An operating floor fills a hall opening of 7,380 x 5,280 mm round a crystal furnace, and this beam edges it along one of the 5,280 sides, where the hall's wall carries it. The floor plates lie on its top, 6,122 above ground; at each end it meets, at a right angle, a side beam 100 wide and 300 deep, whose top is at the same level and whose outer face lies on the opening's edge. It takes half the floor's load, about 49 kN (32 m² at 2 kN/m² for people, and 3.5 t of steel), at worst all of it through the ends of the two side beams; the hall is dry, and 60 are needed a year.

The beam has to close the floor's edge and hand 49 kN to the wall. I saw it from mild steel hollow section, which welds readily and gives a flat top for the plates.

The section is 100 x 300, the same as the side beams. Both ends are mitred at 45 degrees, so the beam is 5,280 long outside and 5,080 inside. Each corner then closes the hollow ends of both beams, and no caps are needed. A shallower section would leave part of the side beams' ends open.

A wall of 5 mm is enough. Each corner brings in 24.5 kN, and the two upright walls take it at 24,500 / (2 × 300 × 5) = 8 MPa. At that stress a stronger steel would gain nothing. Two saw cuts finish the piece, which suits 60 a year.

The model, in CadQuery:

```python
"""Floor end beam, drawn along X.

The origin is the middle of its length and section, 5,972 above ground; Z is up, and -Y points out to the hall's wall.
FLOOR_Y0 and FLOOR_Y1 are the opening's two edges at the beam's ends, measured from the furnace's axis.
"""

import cadquery as cq

FLOOR_Y0 = -2115
FLOOR_Y1 = 3165
FASCIA_W = 100
FASCIA_H = 300


def box_tube(u, v, wall, length):
    """A hollow section with its drawn corners."""
    outer = cq.Workplane("XY").box(length, u, v).edges("|X").fillet(1.5 * wall)
    inner = cq.Workplane("XY").box(length, u - 2 * wall, v - 2 * wall).edges("|X").fillet(wall / 2)
    return outer.cut(inner)


length = FLOOR_Y1 - FLOOR_Y0
mid = (length - FASCIA_W) / 2  # half length on the centreline, between the mitres

# Plan outline with 45 degree ends, drawn wider than the beam
mitred = (
    cq.Workplane("XY")
    .polyline([
        (-mid - FASCIA_W, -FASCIA_W),
        (mid + FASCIA_W, -FASCIA_W),
        (mid - FASCIA_W, FASCIA_W),
        (-mid + FASCIA_W, FASCIA_W),
    ])
    .close()
    .extrude(FASCIA_H, both=True)
)

result = box_tube(FASCIA_W, FASCIA_H, 5, length + 2 * FASCIA_W).intersect(mitred)
```
